A push-button that locks the bend of a prosthetic wrist, and frees it while pressed. x is the button's direction, outward; z = 0 is the lower edge of the forearm's collar.

The hand's rotor turns about x at y = 0, z = 63. Its rim, radius 15 to 18, has three slots 18.4° wide at x = 0, which narrow by 8° a side up to x = 4.4. From x = 0 to −4.5 the rim is cut away, so a tooth there runs free.

The housing gives a room from y = −4.1 to 9.6 and z = 35.75 to 44.25, out to x = 17.5, then a bore of 8.0 round y = 0, z = 40, which opens at x = 25. Up to x = 5.5, a way 8.5 wide about y = 0 leads from the room to the rotor. A 5 mm spring at y = 5.5, z = 40 pushes outward with about 3 N. A second button comes in from the far side as far as x = −5.

It must hold 3 N m about the rotor's axis, with as little play as possible. Five a year.

3 N m at a mean radius of 16.7 mm is 180 N across the tooth, while a fingertip must still free it. So the tooth slides along x, at right angles to its load.

The tooth is 4 mm long and reaches 2.7 mm into the rim. Its flanks taper 8° like the slot's, and the spring seats them without play. tan 8° is 0.14, below the friction I expect between the plastics, so the load shouldn't push it out. At its foot it is 5.6 mm wide on average: 180 × 2.35 / (4 × 5.6² / 6) = 20 MPa, against about 45 for the resin.

The shank is 13.9 × 8, so the spring's 4 mm deep pocket lies beside the tooth, which stands on solid material. Pressed by 4.5 mm, the shank still clears the other button by 0.45.

The round button is 7.5 mm and stands 5.5 mm out, to x = 30.5, so that it stays 1 mm proud when pressed. With 4 mm it would be too short: the tooth leaves its slot only after 4 mm, when such a button is flush, and the full 4.5 mm would take it 0.5 mm into its bore, where a fingertip hardly follows. I print it in resin and sand the shank, about 0.1 mm off either flank, until it just slides in its room of 13.7 and the spring returns it freely. That is why it is drawn 13.9 wide, from y = −4.2 to 9.7: at 13.5 there would be nothing to sand, and the 0.2 mm left would let the hand rock by 0.7° or more.

The model, in CadQuery:

```python
"""Bend lock."""

import math
import cadquery as cq

BUTTON_Z = 40
BUTTON_D = 7.5
BUTTON_TIP = 30.5       # 5.5 out of its bore, and still 1 when pressed
LOCK_BODY = 8
LOCK_SHOULDER = 17
LOCK_TOOTH = 4
LOCK_POCKET = 4
LOCK_Y, LOCK_SPRING_Y = (-4.2, 9.7), 5.5    # the spring lies beside the tooth, which stands on the solid shank; 0.1 a side is sanded off to fit
WEDGE = 8
LOCK_SPRING_D = 5
BEND_Z = 63
ROTOR_R = 18
ROTOR_ROOT = 15
ROTOR_HALF = 5.25
ROTOR_WEB = 1.3
ROTOR_SLOT = 18.4


def turn(r, angle, about=(0, 0)):
    """The point (y, z) that lies r from about, turned from z toward -y."""
    return about[0] - r * math.sin(math.radians(angle)), about[1] + r * math.cos(math.radians(angle))


BEND_TOOTH_X = ROTOR_HALF - ROTOR_WEB - LOCK_TOOTH


def bend_wedge(length):
    """The flanks that the bend lock's tooth shares with a slot of the rotor."""
    corners = [
        turn(r, 180 + side * ROTOR_SLOT / 2, (0, BEND_Z))
        for side in (1, -1)
        for r in (ROTOR_ROOT - 2, ROTOR_R + 3)[::-side]
    ]
    return (
        cq.Workplane("YZ", origin=(BEND_TOOTH_X, 0, 0))
        .polyline(corners)
        .close()
        .extrude(length, taper=WEDGE)
    )


def lock_slider(inner):
    """A button with a flat shank that ends at inner, and a pocket for the spring."""
    button = (
        cq.Workplane("YZ", origin=(LOCK_SHOULDER, 0, BUTTON_Z))
        .circle(BUTTON_D / 2)
        .extrude(BUTTON_TIP - LOCK_SHOULDER)
        .faces(">X")
        .edges()
        .fillet(1.8)
    )
    shank = cq.Workplane("XY", origin=(inner, LOCK_Y[0], BUTTON_Z - LOCK_BODY / 2)).box(
        LOCK_SHOULDER - inner, LOCK_Y[1] - LOCK_Y[0], LOCK_BODY, centered=False
    )
    pocket = (
        cq.Workplane("YZ", origin=(inner, LOCK_SPRING_Y, BUTTON_Z))
        .circle((LOCK_SPRING_D + 0.4) / 2)
        .extrude(LOCK_POCKET)
    )
    return shank.union(button).cut(pocket).faces("<X").edges("%CIRCLE").chamfer(0.3)


tooth = bend_wedge(LOCK_TOOTH).intersect(
    cq.Workplane("XY").box(100, 100, BEND_Z - ROTOR_ROOT - 0.3, centered=(True, True, False))
)

result = lock_slider(BEND_TOOTH_X).union(tooth)
```
